Each of two plastic belt rollers in a small drive needs a fixed journal to turn on. The roller is 11.8 mm long with a 5.1 mm bore. An M3 button-head screw, its head 1.65 mm high, goes down through the journal into an aluminium floor and is tightened fully, yet the roller must stay free and must not climb off. The belt presses sideways with less than 30 N. The screw head's top may stand no more than 15 mm above the floor. The air holds solvent vapour. Two per unit make 3,000 a year.

The screw's clamping force has to pass the roller by, so the journal is a tube that stands on the floor and is longer than the roller. It is 12.7 mm long, which puts the screw head's top at 14.35 mm.

A collar 7 mm across and 0.6 thick at the upper end holds the roller down. Under it 12.1 mm remain for the 11.8 mm roller: 0.3 mm of end play, however tight the screw is. The outside is 5 mm, 0.1 under the roller's bore; the bore is 3.2 mm for the screw.

Stainless 303 turns freely, runs dry against plastic and needs no coating against the vapour. The sleeve is turned, drilled and parted from bar in one chucking. The lower edge is chamfered 0.2 mm to lead the roller on.

The part in FreeCAD (millimetres):

```python
"""Roller sleeve."""

import FreeCAD as App
import Part
from FreeCAD import Vector

SLEEVE_D = 5
SLEEVE_L = 12.7


def turned(*points):
    """Revolves the half section (radius, z) about Z."""
    spots = [Vector(u, 0, v) for u, v in points]
    face = Part.Face(Part.makePolygon(spots + spots[:1]))
    return face.revolve(Vector(0, 0, 0), Vector(0, 0, 1), 360)


r = SLEEVE_D / 2
sleeve = turned((1.6, 0), (r - 0.2, 0), (r, 0.2), (r, SLEEVE_L - 0.6), (r + 1, SLEEVE_L - 0.6), (r + 1, SLEEVE_L), (1.6, SLEEVE_L))

result = sleeve
Part.show(result)
```
